- Level arm of a cutting robot's turret; it turns about its own axis to raise a forearm at its outer end.
- Datum: turret axis, distances along the boom in mm.
- Bearings, 40 bore: -50 to -38, and 64 to 76. An encoder hub, 40 bore, sits from 46 to 62.
- Drive gear, 40 bore, 12 x 6 key: -64 to -52, with a circlip behind it and a support ring, 2 thick, between it and the bearing.
- Forearm block, 40 bore, centred at 590 and 33.6 long, 12 x 6 x 32 key in line with the gear's. A 12 long collar sits on each side.
- It leaves the turret at about 100 through a slot 45 wide.
- Load: 100 N across at 590; torque 76 N m, 150 at peak.
- Radiant heat and slag.
- Two a year.

The boom must be stiff in bending and twist, yet light, because it hangs out on walls. A tube does that best: drawn 7075-T6, 42 mm outside and 28 mm inside, which passes the 45 mm slot.

From the outer bearing to the forearm it overhangs about 520 mm. At 100 N it sags 0.69 mm, and the 40 mm seat sees 52 N m / 4,775 mm³ = 11 MPa. Rated torque twists it about 0.46° between gear and forearm. Stiffness, not strength, sets the section.

Only the seats are turned, to just under 40 mm. The step up to 42 mm at 76 mm rests against the outer bearing, and the boom slides in from outside through both bearings. The gear's seat is slightly smaller and has a circlip groove. A second step at 561 mm stops the inner collar. Both keyseats are milled on the same side, so gear and forearm keep their angle.

The model, in CadQuery:

```python
"""Boom. z runs along it from the turret's axis."""

import cadquery as cq

FACE_W = 12
BOOM_D = 42
BOOM_BORE = 28
BOOM_SEAT = 40
BOOM_START = -68
BOOM_END = 620
CHEEK_T = 14
INNER_CHEEK = -50
OUTER_CHEEK = 62
ARM_OUT = 590
PLUG = 33.6
COLLAR_W = 12
CIRCLIP = {10: (9.6, 1, 1.8), 14: (13.4, 1, 2.1), 25: (23.9, 1.2, 3), 40: (37.5, 1.75, 4.4)}  # DIN 471: groove, thick, wide
KEY = {14: (5, 5, 3, 2.3), 25: (8, 7, 4, 3.3), 40: (12, 6, 3.9, 2.2)}  # DIN 6885 by shaft: wide, high, depth in the shaft, in the hub
LEAD_IN = 0.5


def keyseat(d, z0, z1):
    """The end-milled seat on a shaft's +x side."""
    return (
        cq.Workplane("YZ")
        .workplane(offset=d / 2 - KEY[d][2])
        .center(0, (z0 + z1) / 2)
        .slot2D(z1 - z0, KEY[d][0], 90)
        .extrude(d / 2)
    )


def groove(d, z, way):
    """Profile points of a circlip's groove, whose near flank is at z, in the order of way."""
    floor, thick, _ = CIRCLIP[d]
    return [(d / 2, z), (floor / 2, z), (floor / 2, z + way * (thick + 0.1)), (d / 2, z + way * (thick + 0.1))]


gear, seat_r, shoulder = INNER_CHEEK - 2, BOOM_SEAT / 2 - 0.015, OUTER_CHEEK + CHEEK_T
gear_r, step = BOOM_SEAT / 2 - 0.04, ARM_OUT - PLUG / 2 - COLLAR_W
clip = [(min(r, gear_r), z) for r, z in groove(BOOM_SEAT, gear - FACE_W, -1)[::-1]]

# Half a section (r, z) to revolve about z
profile = [
    (BOOM_BORE / 2, BOOM_START - 1),
    (gear_r - LEAD_IN, BOOM_START - 1),
    (gear_r, BOOM_START - 1 + LEAD_IN),
    *clip,
    (gear_r, gear),
    (seat_r, gear + 1),
    (seat_r, shoulder),
    (BOOM_D / 2, shoulder),
    (BOOM_D / 2, step),
    (seat_r, step),
    (seat_r, BOOM_END - LEAD_IN),
    (seat_r - LEAD_IN, BOOM_END),
    (BOOM_BORE / 2, BOOM_END),
]

boom = (
    cq.Workplane("XZ")
    .polyline(profile)
    .close()
    .revolve(360, (0, 0, 0), (0, 1, 0))
    .cut(keyseat(BOOM_SEAT, BOOM_START - 10, gear + 6))
    .cut(keyseat(BOOM_SEAT, ARM_OUT - 16, ARM_OUT + 16))
)

result = boom
```
